When an instrument's hood shuts, two hooks must land, be locked and be sensed at one place. Datum: middle of the front edge of the shaker's fixed plate, at the height of its three M4 threads (x = 0 and ±100).

- Support two hooks, 2.7 mm thick, at x = ±133. Their round undersides have 13 mm radius, centred 13.7 mm forward and 46.8 up.
- Carry up to 15 N a hook, the hood's weight with dead gas springs.
- Hold two solenoids, 18 mm square, with bolts pointing outward, 11.7 forward and 43.5 up. Their M3 side threads are at x = ±98 and ±120.
- Hold a microswitch, 6.4 mm thick, centred under each hook, 19.7 forward and 24.8 up, with two M2 screws 9.5 mm apart.
- Allow 3 mm of height setting to suit the welded hood.
- A moving tray passes 1.3 mm behind the mounting face.
- 200 a year.

Hook rests, bolts and switches must agree with each other more closely than with the hood. I therefore put all three on one plate and adjust the plate: three upright slots with 3 mm of setting move everything together.

It is laser-cut from DC01 sheet, 2.66 mm thick, and folded. Two ears reach out to x = ±138, and the hooks' curved undersides land on their upper edges. The solenoids' screws are countersunk from behind, since a raised head would meet the tray. Two wings, folded forward, hold the switches under the hooks; they have M2 threads, which the sheet's thickness gives more than six turns. The countersinks and threads are made in a jig after folding. A large window is cut out in the middle.

The part in CadQuery (millimetres):

```python
"""Lock plate. x is the width, y runs back, z is up; the brief's datum lies at (0, 90.66, 100.235)."""

import math
import cadquery as cq

STRAP = 2.66
PLATE = 9.53
CLEAR = {2: 2.4, 3: 3.4, 4: 4.5, 5: 5.5, 6: 6.6}
SIDES = (-1, 1)
HOOK_X = 133
HOOK_EYE = (77, 147)
HOOK_R = 13
SHAKER_TOP = 105
SHAKER_Z = SHAKER_TOP - PLATE
LOCK_Y, LOCK_X, LOCK_TOP, LOCK_SCREW_X, LOCK_SETTING = 88, 127, 153, (-100, 0, 100), 3
EAR_X, EAR_Z = 138, (134.5, HOOK_EYE[1] - math.sqrt(HOOK_R ** 2 - (LOCK_Y - HOOK_EYE[0]) ** 2))  # the hooks land on two ears, which sets them to bolts and switches at once
BOLT_AT = (79, 143.7)
BOLT_SCREW_X = (98, 120)
SWITCH_AT, SWITCH_PITCH, SWITCH_T, SWITCH_WING = (71, 125), 9.5, 6.4, 30


def rect(x0, x1, z0, z1, r=0.0):
    """A rectangle between two x and two z, as thick as the plate."""
    shape = (
        cq.Workplane("XZ", origin=(0, LOCK_Y, 0))
        .center((x0 + x1) / 2, (z0 + z1) / 2)
        .rect(abs(x1 - x0), abs(z1 - z0))
        .extrude(-STRAP)
    )
    return shape.edges("|Y").fillet(r) if r else shape


SOLENOID_SCREWS = [(s * x, BOLT_AT[1]) for s in SIDES for x in BOLT_SCREW_X]

wing = HOOK_X - SWITCH_T / 2
rear = LOCK_Y + STRAP
low, high = SWITCH_AT[1] - 12, SWITCH_AT[1] + 6

plate = (
    rect(-LOCK_X, LOCK_X, SHAKER_Z - 2, LOCK_TOP, 3)
    .union(rect(-EAR_X, EAR_X, *EAR_Z, 1))
    .cut(rect(-70, 70, SHAKER_TOP + 12, LOCK_TOP - 12, 6))
)

# slots for setting the lock to the hood
slots = (
    cq.Workplane("XZ", origin=(0, LOCK_Y, 0))
    .pushPoints([(x, SHAKER_Z + PLATE / 2) for x in LOCK_SCREW_X])
    .slot2D(LOCK_SETTING + CLEAR[4], CLEAR[4], 90)
    .extrude(-STRAP)
)
plate = plate.cut(slots)

# the spill tray passes close behind
plate = (
    plate.copyWorkplane(cq.Workplane("ZX", origin=(0, rear, 0)))
    .pushPoints([(z, x) for x, z in SOLENOID_SCREWS])
    .cskHole(CLEAR[3], 2 * 1.12 * 3, 90)
)

# a switch under each hook
flange = (
    cq.Workplane("XY", origin=(0, 0, low))
    .moveTo(wing, rear - SWITCH_WING)
    .lineTo(wing, rear - 2 * STRAP)
    .tangentArcPoint((-2 * STRAP, 2 * STRAP))
    .lineTo(wing - 4 * STRAP, rear)
    .lineTo(wing - 4 * STRAP, rear - STRAP)
    .lineTo(wing - 2 * STRAP, rear - STRAP)
    .tangentArcPoint((STRAP, -STRAP))
    .lineTo(wing - STRAP, rear - SWITCH_WING)
    .close()
    .extrude(high - low)
)
flange = (
    flange.copyWorkplane(cq.Workplane("YZ", origin=(wing, 0, 0)))
    .pushPoints([(SWITCH_AT[0] + b * SWITCH_PITCH / 2, SWITCH_AT[1]) for b in SIDES])
    .hole(2)
)

notch = rect(wing - 4 * STRAP, wing + STRAP, low, high)
reliefs = [
    rect(wing - 3.5 * STRAP, wing + 2 * STRAP, z, z + STRAP, 0.499 * STRAP)
    for z in (low - STRAP, high)
]
for tool in (notch, *reliefs):
    plate = plate.cut(tool).cut(tool.mirror("YZ"))

result = plate.union(flange).union(flange.mirror("YZ"))
```
